Service staff take this cover off the side of a control cabinet by themselves, so it should weigh under 12 kg. It closes a five-sided opening with corners at (0, 0), (905, 0), (905, 825), (417, 825) and (0, 659) mm. The flat steel frame around it is at least 70 mm wide. Eight M4 threads wait in the frame at (185, −17), (635, −17), (922, 165), (922, 585), (635, 842), (185, 751), (−17, 585) and (−17, 165). Foam tape 25 mm wide and 1.5 thick lies between cover and frame and is squeezed to 1 mm; the cabinet must reach IP54. The cabinet holds 230 V, so an earth strap runs to each cover, onto an M5 stud that is welded to its inner face at (335, 215). Each cabinet has one cover on either side, which makes 400 a year.

A flat sheet does the job, held by 35 screws. It laps the frame by 35 mm all round, which gives the 25 mm tape its full width and puts the screws 18 mm from the edge. The outline so becomes 975 × 895 mm with one sloping corner.

In 1.5 mm DC01 it weighs 0.83 m² × 1.5 × 7.85 = 9.8 kg. At 2 mm it would be 13 kg, over the limit. The thinner sheet can press the foam only between close screws. On the frame's eight threads alone they would stand up to 460 mm apart. Foam squeezed by a third pushes back with some 0.03 N/mm², which is 0.75 N on each millimetre of edge. Even a strip 230 mm wide, held rigidly at both screws, would bow 0.75 × 460⁴ / (384 × 210,000 × 65) = 6.4 mm, and the foam has only 0.5 mm to give. Midway it would lie loose, and IP54 would be missed. So there is a screw in each corner, and along the edges none stands more than 113 mm from the next. A strip 57 mm wide then bows 0.75 × 113⁴ / (384 × 210,000 × 16) = 0.1 mm. Eight of the screws use the threads that wait in the frame. For the other 27 the frame's designer is asked to add M4 threads, at the places that the program lists as SEAL_SCREWS. The price is that service staff have 35 screws to undo. The seal is still to be proved in the spray test.

The holes are Ø5 for M4, half a millimetre free each way, because the frame is welded and its threads scatter. Corners are rounded to 3 mm for the hands that carry the panel. With no folds the blank has no left or right, and one drawing serves both sides. Only the earth stud, which is welded on afterwards, goes on one face for the left cover and on the other for the right.

CAD program (FreeCAD, mm):

```python
"""Side panel. The opening's corner (0, 0) lies at (115, 205) here."""

import FreeCAD as App
import Part
from FreeCAD import Vector

CLEAR = {3: 3.4, 4: 4.5, 5: 5.5, 6: 6.6, 8: 9, 10: 11, 12: 13.5, 16: 17.5}
PANEL_T = 1.5
PANEL = [(80, 170), (1055, 170), (1055, 1065), (525, 1065), (80, 888)]
PANEL_SCREWS = [(300, 188), (750, 188), (1037, 370), (1037, 790), (750, 1047), (300, 956), (98, 790), (98, 370)]
# In the corners and between the eight, at most 113 apart, so that the sheet keeps the foam squeezed
SEAL_SCREWS = [(98, 188), (199, 188), (412, 188), (525, 188), (638, 188), (846, 188), (941, 188),
               (1037, 188), (1037, 279), (1037, 475), (1037, 580), (1037, 685), (1037, 876), (1037, 961),
               (1037, 1047), (941, 1047), (846, 1047), (639, 1047),
               (528, 1047), (452, 1017), (376, 986), (199, 916),
               (98, 876), (98, 685), (98, 580), (98, 475), (98, 279)]

outline = Part.makePolygon([Vector(x, y, 0) for x, y in PANEL + PANEL[:1]])
panel = Part.Face(outline).extrude(Vector(0, 0, PANEL_T))
corners = [e for e in panel.Edges if e.BoundBox.ZLength > PANEL_T / 2]
panel = panel.makeFillet(3, corners)

holes = [Part.makeCylinder(CLEAR[4] / 2 + 0.25, PANEL_T + 2, Vector(x, y, -1))
         for x, y in PANEL_SCREWS + SEAL_SCREWS]
panel = panel.cut(holes)

result = panel
Part.show(result)
```
